At each rear corner of a drone, a folding arm needs the fixed half of its hinge: two per aircraft, 2,000 a year. Measured along the arm from the pivot, the frame clamps a 24 mm round seat from 14 to 50 mm behind it, with M3 screws from above and below at 21 and 44. The arm's tongue is 14.54 mm thick, pivots 8 mm off centre and folds through 125°; its flank lies 5.25 mm from the pivot axis, which leans 22° to one side on the left arm and to the other on the right. Its other flank, 7.95 mm beyond the centre, stops on the fork when the arm is straight. Two friction inserts with 8 mm cases and 10 mm heads form the pivot, seated 12.5 mm either side of the centre. A locking sleeve wedges on a cone from 32 mm diameter, 9 ahead, to 30.5 at 20 ahead, and a 5 mm ball plunger clicks into it 12 ahead. Three wires pass through in a 14 mm grommet. Lift is 55 N at 289 mm.

Lift puts 55 x 0.289 = 16 N m on the hinge, and any play shows at the rotor. So the fork must hold the tongue by metal faces, and I choose 7075-T6.

Nearly every outside surface is round: a 24 mm shank, a 32 mm body and the sleeve's cone. It is turned from bar with a 14 mm bore for the wires, then milled. The slot is 14.6 mm wide, only 0.06 more than the tongue, and open on the folding side. Its back wall, 12.3 mm behind the pivot, meets the tongue's flank near 125° and is the folded stop. The mouth flares by 20° a side to guide the tongue in.

The insert bores are 7.98 mm for a press fit, with spot faces for the heads. The shank has two sets of M3 holes, 22° either side of the pivot's direction, so the same fork serves left and right.

CAD program (CadQuery, mm):

```python
"""Rear fork. z runs out along the arm from the pivot, x from the fork's centre to the side it folds to, y along the pivot."""

import math
import cadquery as cq

PLUNGER_D = 5
HINGE_ROLL = 22  # the pivot leans so far, and the arm folds forward and up
FORK_D, FORK_SHOULDER, FORK_END, FORK_BORE = 32, -14, 20, 14
CONE_FROM = 9
CONE_END_D = 30.5
FORK_DOTS, FORK_DOT_D, FORK_DOT_DEEP = (132, 156, 180), 2, 0.6
SHANK_D, SHANK_END, SHANK_SCREWS = 24, -50, (-21, -44)
SLOT_W, SLOT_FLOOR, SLOT_CORNER, SLOT_FLARE, SLOT_FLARE_FROM = 14.6, -8, 3.2, 20, 18.5
REAR_SLOT_BACK = -12.3
PIN_OFFSET = 8
BRAKE_D = 8
BRAKE_SEAT = 12.5
BRAKE_HEAD_D = 10
CLICK_R = 15.45
CLICK_Z = 12
CLICK_L = 5
AFT = (0, 1, 0)


def tan(angle):
    return math.tan(math.radians(angle))


def polar(radius, angle):
    return radius * math.cos(math.radians(angle)), radius * math.sin(math.radians(angle))


def both(half):
    """A closed outline from its half at +x."""
    return [*half, *((-x, y) for x, y in reversed(half))]


def peg(at, along, d, length):
    """A round pin or hole of diameter d at its root."""
    return cq.Workplane(cq.Plane(origin=at, normal=along)).circle(d / 2).extrude(length)


FORK_OUTER = [(SHANK_D / 2 - 0.8, SHANK_END), (SHANK_D / 2, SHANK_END + 0.8), (SHANK_D / 2, FORK_SHOULDER), (FORK_D / 2 - 0.5, FORK_SHOULDER),
              (FORK_D / 2, FORK_SHOULDER + 0.5), (FORK_D / 2, CONE_FROM), (CONE_END_D / 2, FORK_END)]
ROLLED = (90 - HINGE_ROLL, 90 + HINGE_ROLL, 270 - HINGE_ROLL, 270 + HINGE_ROLL)  # where up and down lie on the left and the right arm


def fork_screw_holes():
    """Two sets, so that one fork serves left and right."""
    return [((*polar(SHANK_D / 2, a), z), (*polar(-1, a), 0)) for z in SHANK_SCREWS for a in ROLLED]


def fork_slot(back):
    """As seen from the open side: y across, z along. Its mouth is flared."""
    half, end = SLOT_W / 2, FORK_END + 10
    return (
        cq.Workplane("YZ", origin=(SLOT_FLOOR, 0, 0))
        .polyline(both([(half, back), (half, SLOT_FLARE_FROM), (half + (end - SLOT_FLARE_FROM) * tan(SLOT_FLARE), end)]))
        .close()
        .extrude(FORK_D)
        .edges("|X").edges("<Z")
        .fillet(SLOT_CORNER)
    )


def fork_dots():
    return [((*polar(FORK_D / 2, a), 0), (*polar(-1, a), 0)) for a in FORK_DOTS]


part = (
    cq.Workplane("XZ")
    .polyline([*FORK_OUTER, (FORK_BORE / 2, FORK_END), (FORK_BORE / 2, SHANK_END)])
    .close()
    .revolve(360, (0, 0), (0, 1))
    .cut(fork_slot(REAR_SLOT_BACK))
    .cut(peg((PIN_OFFSET, -FORK_D, 0), AFT, BRAKE_D - 0.02, 2 * FORK_D))
)
for s in (1, -1):
    part = part.cut(peg((PIN_OFFSET, s * BRAKE_SEAT, 0), (0, s, 0), BRAKE_HEAD_D + 0.5, FORK_D))
part = part.cut(peg((CLICK_L - CLICK_R, 0, CLICK_Z), (-1, 0, 0), PLUNGER_D + 0.1, FORK_D))
for at, along in fork_dots():
    part = part.cut(peg(at, along, FORK_DOT_D, FORK_DOT_DEEP))
for at, along in fork_screw_holes():
    part = part.cut(peg(at, along, 3, (SHANK_D - FORK_BORE) / 2 + 1))

result = part
```
